Cables run through the hollow middle of two robot joints, where an input shaft spins round them at up to 4,200 rpm. Something has to keep them apart.

- Datum: underside of the reducer's flange, on its axis, with z toward the output.
- The reducer's spinning shaft has a bore of 36 mm, from z = -39.5 to its end at z = 24.5, where it is 44 across. The output is a ring round it, with a 44.6 hole and its face at z = 25. On one joint a wider hollow shaft, bore 54, goes on to z = -122.
- The link bolted to the output has a wall 10 thick with a 50 mm hole, recessed to 55.2 and 2 deep on the reducer's side. The part turns with this link.
- The cable bundle is up to 17 mm across, twists as the joint turns, and may push sideways with about 10 N.
- It must not work loose toward either end.

600 a year.

A plain tube does this, turned from acetal bar: it slides well against twisting cables and doesn't cut them. At 600 a year no mould is needed.

Outside it is 35 mm, which leaves 0.5 all round in the 36 bore. A wall of 2.5 leaves 30 inside for a bundle of 17. It ends at z = -123, just past the longer spinning shaft, so cables never meet that shaft's edge.

Held at one end only, it mustn't bend onto the shaft. With 10 N at the free end, 148 mm out, it moves 10 x 148³ / (3 x 2,800 x 33,900) = 0.11 mm there, and less inside the narrow bore.

The hub is 0.09 oversize for a press fit in the 50 hole. A 55 mm flange, 1.9 thick, lies in the recess and is shut in between link and output, so the tube can't creep out. The mouth flares to 36 for the cables.

The model, in CadQuery:

```python
"""Large cable tube."""

import cadquery as cq

SOFT_PRESS = 0.09
HIGH, BORE = 25, 36
HUB_WALL = 10
HUB_HOLE = 50  # cable hole
TUBE_WALL, TUBE_GAP, TUBE_COLLAR = 2.5, 0.5, 3
TUBE_FLANGE = (2.5, 2)  # width, and depth of its recess, which it fills but for 0.1; it is shut in between link and output
TUBE_END = -123
EDGE = 0.4

outer, hub, top = BORE / 2 - TUBE_GAP, (HUB_HOLE + SOFT_PRESS) / 2, HIGH + HUB_WALL
inner, flange, under, over = outer - TUBE_WALL, HUB_HOLE / 2 + TUBE_FLANGE[0], HIGH + 0.1, HIGH + TUBE_FLANGE[1]

# A body of revolution from its (radius, z) corners
tube = (
    cq.Workplane("XZ")
    .polyline([
        (inner, TUBE_END), (outer, TUBE_END), (outer, under), (flange, under), (flange, over), (hub, over), (hub, top + TUBE_COLLAR),
        (inner + 3, top + TUBE_COLLAR), (inner, top - 3),
    ])
    .close()
    .revolve(360, (0, 0, 0), (0, 1, 0))
)

# square outside corners are broken
tube = tube.faces("<Z").edges().chamfer(EDGE)
tube = tube.faces(">Z").edges(cq.selectors.RadiusNthSelector(-1)).chamfer(EDGE)
tube = tube.edges(cq.selectors.RadiusNthSelector(-1)).chamfer(EDGE)

result = tube
```
